Design the plate that ties a robot's upright to its crossbar. One sits on the front and one on the back, with the same bolts through both.

Datum: the floor, and the upright's centre line. The crossbar is a box tube 40 mm deep, from 30 to 80 mm high, with 4 mm corner radii. The upright is 40 mm square and stands on it, flush with it front and back. M8 bolts pass at 55 mm to each side, 55 high, and on the centre line at 128 high.

When a user leans on the robot, the upright's foot pushes with up to 460 N fore and aft, or 520 N sideways, at the upper bolt. The pair shares this. Behind the crossbar lies a tray whose top is at 30 mm. Bare feet and cleaning cloths pass close by. Two a year.

A flat plate does this, laser-cut from 3 mm stainless 304, with no bend and no weld.

Sideways the plate works in its own plane and hardly notices the load. Fore and aft each plate takes 230 N. One is drawn against the crossbar and bends over its upper edge, where the flat face ends at 76 mm. The other is pushed off the crossbar and bends at the lower bolts, 55 mm high, which is worse: 230 N at 73 mm, or 16.8 N m. Across its width of 150 mm, less two 9 mm holes, the section modulus is 132 x 3² / 6 = 198 mm3, so the stress is 85 MPa, where 304 yields at about 210 MPa. In 2 mm it would be 191 MPa and the joint would feel springy.

So the plate is wide at the crossbar, 150 mm, and tapers to 36 mm at 165 mm high, where only the upright is left to hold. Its lower edge and side corners stay 4 mm inside the crossbar's face, off the tube's radii. All corners are rounded to 6 mm for passing feet and cloths. Left square, the laser's edges would be sharp enough to cut a bare foot, so they are deburred and chamfered by 0.3 mm all round, on both faces and at the holes, before the plate is fitted. Three 9 mm holes give the M8 bolts normal clearance.

The part in FreeCAD (millimetres):

```python
"""Gusset, drawn lying flat: x from the upright's centre line, y up from the floor, z through the thickness."""

import FreeCAD as App
import Part
from FreeCAD import Vector

PLATE = 3
FRAME_LO = 30
FRAME_H = 50
COLUMN = 40
FRAME_TOP, FRAME_MID = FRAME_LO + FRAME_H, FRAME_LO + FRAME_H / 2
BOLT_HOLE = 9
GUSSET_W, GUSSET_TOP, GUSSET_X, GUSSET_Z = 150, 165, 55, 128
GUSSET_CHAMFER = 0.3  # breaks the laser's sharp edges, for bare feet and cloths

GUSSET_BOLTS = [(GUSSET_X, FRAME_MID), (-GUSSET_X, FRAME_MID), (0, GUSSET_Z)]
mirrored = lambda half: [*half, *((-x, y) for x, y in half[::-1])]
corners = mirrored([(GUSSET_W / 2, FRAME_LO + 4), (GUSSET_W / 2, FRAME_TOP - 4), (COLUMN / 2 - 2, GUSSET_TOP)])
radius = 6
holes = GUSSET_BOLTS
thickness = PLATE
d = BOLT_HOLE

outline = Part.makePolygon([Vector(x, y, 0) for x, y in [*corners, corners[0]]])
piece = Part.Face(outline).extrude(Vector(0, 0, thickness))
piece = piece.makeFillet(radius, [e for e in piece.Edges if e.BoundBox.ZLength > thickness / 2])
for x, y in holes:
    piece = piece.cut(Part.makeCylinder(d / 2, thickness, Vector(x, y, 0)))

# every edge of the top and bottom faces, bolt holes included
piece = piece.makeChamfer(GUSSET_CHAMFER, [e for e in piece.Edges if e.BoundBox.ZLength < thickness / 2])

result = piece
Part.show(result)
```
